The fixed rubbing face of a servo motor's holding brake takes 565 N of clamping force and 7 N m from a friction disc whose band runs from 64 to 76 mm diameter. It is carried by three hollow spacers, 7 mm across, on a 42 mm radius at 30°, 150° and 270°, with M4 threads in the magnet body beyond them. The housing around it is bored 101 mm. A square hub, 46.8 mm across its rounded corners, turns through its middle. Winding leads lie close in front, with 10 mm from the disc to the winding's resin, and others cross at the top in a space 33 mm wide that begins 38.2 mm above the axis. 5,000 a year are wanted.

A flat steel ring does the job, so it is blanked from S235 and ground on both faces to 4.8 mm. Ground steel gives the disc an even face, and the thickness leaves about 5 mm in front for the winding's leads.

The outside is 98 mm, which clears the housing by 1.5 mm all round and leaves metal outside the screws. The 52 mm bore clears the hub's corners by 2.6 mm and stays well inside the rubbing band. The notch for the crossing leads starts just outside the band, so no rubbing area is lost, and the ring is still 12.2 mm wide there.

Three M4 screws pass through 4.5 mm holes with 9 mm countersinks on the front. Their heads lie flush, and nothing stands up to chafe the leads.

CAD program (CadQuery, mm):

```python
"""Brake plate. Z runs rearward along the axis from the front face, and Y is up."""

import math
import cadquery as cq

CLEAR = {2.5: 2.9, 3: 3.4, 4: 4.5}
HALF = 56.8                      # height above the axis to which the notch is cut, beyond the rim
LEAD_WAY = (16.5, 38.2, 5.5)     # half width, floor and corner radius of the notch for the crossing leads
BRAKE_CIRCLE = 42
PLATE_T = 4.8
PLATE_D = 98
PLATE_BORE = 52
PLATE_SINK_D = 9
BRAKE_ANGLES = (30, 150, 270)


def polar(r, degrees):
    return r * math.cos(math.radians(degrees)), r * math.sin(math.radians(degrees))


def facing_front(z):
    return cq.Workplane(cq.Plane(origin=(0, 0, z), xDir=(-1, 0, 0), normal=(0, 0, -1)))


SPACERS = [polar(BRAKE_CIRCLE, a) for a in BRAKE_ANGLES]


def lead_way():
    """The notch for the leads that cross at the top."""
    half, floor, radius = LEAD_WAY
    return (
        cq.Workplane("XY", origin=(0, floor, 0))
        .box(2 * half, HALF - floor, PLATE_T, centered=(True, False, False))
        .edges("|Z and <Y")
        .fillet(radius)
    )


plate = (
    cq.Workplane("XY")
    .circle(PLATE_D / 2)
    .circle(PLATE_BORE / 2)
    .extrude(PLATE_T)
    .cut(lead_way())
    .copyWorkplane(facing_front(0))
    .pushPoints(SPACERS)
    .cskHole(CLEAR[4], PLATE_SINK_D, 90)
)

result = plate
```
